When a small solenoid air valve has no power, a fitter presses this button. Pushed down 1.8 mm, it must move the sprung plunger 0.8 mm sideways. A quarter turn clockwise, by screwdriver, must latch it there unattended.

Depths are from the housing's top face:

- Room: 9.7 mm bore to a stop at 6.2 mm, 4.3 mm bore to 11.2, 4.0 mm to 13.2, then a 3.0 mm guide.
- Plunger: 7.4 mm diameter, lying crosswise with its axis at 18.5. Its end face is 0.6 mm from the button's axis.
- Return spring: stands at 13.2, 4.8 mm long with the button up, 3.8 mm outside, 3.0 mm inside.
- Keeper pin: 1.5 mm, fixed crosswise at 2.25, 4 mm off the axis.
- Seal: O-ring 2.5 × 1 mm in the 4.3 mm bore.

Air at 8 bar pushes the button up with 11.6 N. Expect splashes and 0 to 50 °C. Yearly need: 6,000.

A straight push has to become a 0.8 mm sideways shift, and then hold. The button is round except for its track and slot, so it is turned from acetal bar and those two are milled. Acetal slides well on the plunger and pin.

- **Cone:** the 0.9 mm tip passes 0.15 mm clear of the plunger's face. The cone widens to 2.9 mm over 1.5 mm of height, which moves the plunger 1.45 − 0.6 = 0.85 mm. Play in the guide takes the extra 0.05 mm.
- **Latch:** the pin runs in a track 1.6 mm wide. At its end a notch 0.2 mm deeper catches the pin, and spring and air hold it there. The button then still stands 1.55 mm down, past the cone's height, so the plunger stays fully shifted.
- **Return stop:** the track's lower end meets the pin, so air cannot push the button out.
- **Stem:** 4 mm, which gives the 3.8 mm spring a full shoulder. Its 2.55 mm groove squeezes the O-ring by 12.5%.

The part in CadQuery (millimetres):

```python
"""Override button. Pressed and turned a quarter clockwise, it stays down: its spring seats the keeper pin in the track's notch.

Drawn with the button up. Z runs up the button's axis from 20 mm below the housing's top face, so a height is 20 less the depth.
"""

import cadquery as cq

COIL_AT = (0, 1.5)
BUTTON_SPRING = dict(wire=0.4, outer=3.8, active_coils=4, free_length=7.1, fitted_length=4.8)
BUTTON_D = 9.5
BUTTON_TOP = 22.5
BUTTON_TRAVEL = 1.8
BUTTON_TURN = 90
BUTTON_FLOOR, BUTTON_HEAD, BUTTON_SHANK, BUTTON_LAND, BUTTON_GROOVE, BUTTON_SLOT = 6.8, 15.6, 2.9, 4, (2.55, 12.2, 13.5), 1
KEEPER, KEEPER_D, TRACK_R, TRACK_W, DETENT = (4, 17.75), 1.5, 3.2, 1.6, 0.2  # the keeper pin runs in a bayonet track of the button's head
TRACK_FOOT, TRACK_Z = KEEPER[1] - KEEPER_D / 2, KEEPER[1] + BUTTON_TRAVEL - TRACK_W / 2
PLUNGER_D = 7.4


def groove(d, start, end):
    return cq.Workplane("XY", origin=(0, 0, start)).circle(d / 2 + 4).circle(d / 2).extrude(end - start)


def button_profile():
    """Diameter and height, from the cone that wedges the plunger over to its exhaust seat up to the head."""
    tip, shoulder = COIL_AT[1] + PLUNGER_D / 2, BUTTON_FLOOR + BUTTON_SPRING["fitted_length"]
    return [(BUTTON_SHANK - 2, tip), (BUTTON_SHANK, tip + 1.5), (BUTTON_SHANK, shoulder), (BUTTON_LAND, shoulder), (BUTTON_LAND, BUTTON_HEAD),
            (BUTTON_D, BUTTON_HEAD), (BUTTON_D, BUTTON_TOP)]


profile = [(d / 2, z) for d, z in button_profile()]
button = (
    cq.Workplane("XZ")
    .polyline([(0, profile[0][1]), *profile, (0, BUTTON_TOP)])
    .close()
    .revolve(360, (0, 0, 0), (0, 1, 0))
    .cut(groove(*BUTTON_GROOVE))
)

for floor, turn in ((TRACK_FOOT, 90), (TRACK_Z - DETENT, 90 + BUTTON_TURN)):  # the way down, and the notch
    button = button.cut(
        cq.Workplane("XY")
        .box(BUTTON_D, BUTTON_D, TRACK_Z + TRACK_W - floor, centered=(False, True, False))
        .translate((TRACK_R, 0, floor))
        .rotate((0, 0, 0), (0, 0, 1), turn)
    )

track = (
    cq.Workplane("YZ")
    .moveTo(TRACK_R, TRACK_Z)
    .rect(BUTTON_D, TRACK_W, centered=False)
    .revolve(BUTTON_TURN, (0, 0, 0), (0, 1, 0))
)
button = button.cut(track)

slot = (  # for a screwdriver
    cq.Workplane("XY", origin=(0, 0, BUTTON_TOP - BUTTON_SLOT))
    .box(2 * BUTTON_D, BUTTON_SLOT, BUTTON_SLOT, centered=(True, True, False))
)
button = button.cut(slot)

result = button
```
